This board is the fixed half of a hand bellows that blows air into a bee smoker's pot; it measures 178 x 125 mm to match the other board, and closes to 3 mm from it. From the hinge end, along the centre line, it meets a spring of 32 mm outside diameter at 64 mm, two M5 carriage bolts with 13 mm heads on the inner face at 39 and 133 mm, and the axis of a 17 mm air tube at 20.7 mm, whose mouth stands 19.5 mm off the outer face. The spring needs 17 mm between its ends when the boards are closed, shared equally, and then pushes with 44 N. Refill air enters under a leather flap 30 mm wide, and each bolt may pull with 35 N. Tacks of 1.2 mm enter the edges all round. The hand holds the board near a hot pot, outdoors; 10,000 are needed a year.

Pine suits a board that is held near heat and tacked along its edges. It is sawn from planed stock 10 mm thick, and one router set-up cuts everything else.

The spring needs 17 mm and the gap gives 3, so each board must give 7. The seat is 35 mm across, which leaves the 32 mm spring free to tilt, and 3 mm of wood remains under it. The spring's 44 N shears that floor at only 44 / (π x 35 x 3) = 0.13 MPa.

The outlet is 9 mm, in line with the tube, so the jet can spread on the way and still enter the 17 mm mouth. The intake is 18 mm, four times the outlet's area, so that the bellows refills easily. It sits 97 mm from the hinge end. There the 30 mm flap fits between the seat's edge at 81.5 mm and the rear bolt's head at 126.5 mm. The bolt holes are 5.5 mm.

The model, in CadQuery:

```python
"""Pot board."""

import math
import cadquery as cq

PLATE = 1.52
BOARD_L, BOARD_W, BOARD_T = 178, 125, 10
INTAKE_X, INTAKE_D = -97, 18
OUTLET_D = 9
SPRING_X = -64
SEAT_D, SEAT_DEPTH = 35, 7
BRACKET_X = [-30, -124]
BOLT_HOLE = 5.5
BOLT_X = -9
TUBE_MOUTH = 8.5
TUBE_FLAT = 24
TUBE_BACK = -BRACKET_X[0] - PLATE  # the tube's flat lies on the lower bracket's web
TUBE_FLAT_COS = math.cos(math.radians(TUBE_FLAT))
OUTLET_X = -TUBE_BACK + TUBE_MOUTH * TUBE_FLAT_COS
BOARD_HOLES = [(INTAKE_X, INTAKE_D), (OUTLET_X, OUTLET_D), *[(x + BOLT_X, BOLT_HOLE) for x in BRACKET_X]]


def make_outer_board():
    board = cq.Workplane("XY", origin=(-BOARD_L, 0, 0)).box(
        BOARD_L, BOARD_W, BOARD_T, centered=(False, True, False)
    )
    seat = cq.Workplane("XY", origin=(SPRING_X, 0, 0)).circle(SEAT_D / 2).extrude(SEAT_DEPTH)
    return board.cut(seat)


board = make_outer_board()
for x, d in BOARD_HOLES:
    board = board.cut(cq.Workplane("XY", origin=(x, 0, 0)).circle(d / 2).extrude(BOARD_T))

result = board
```
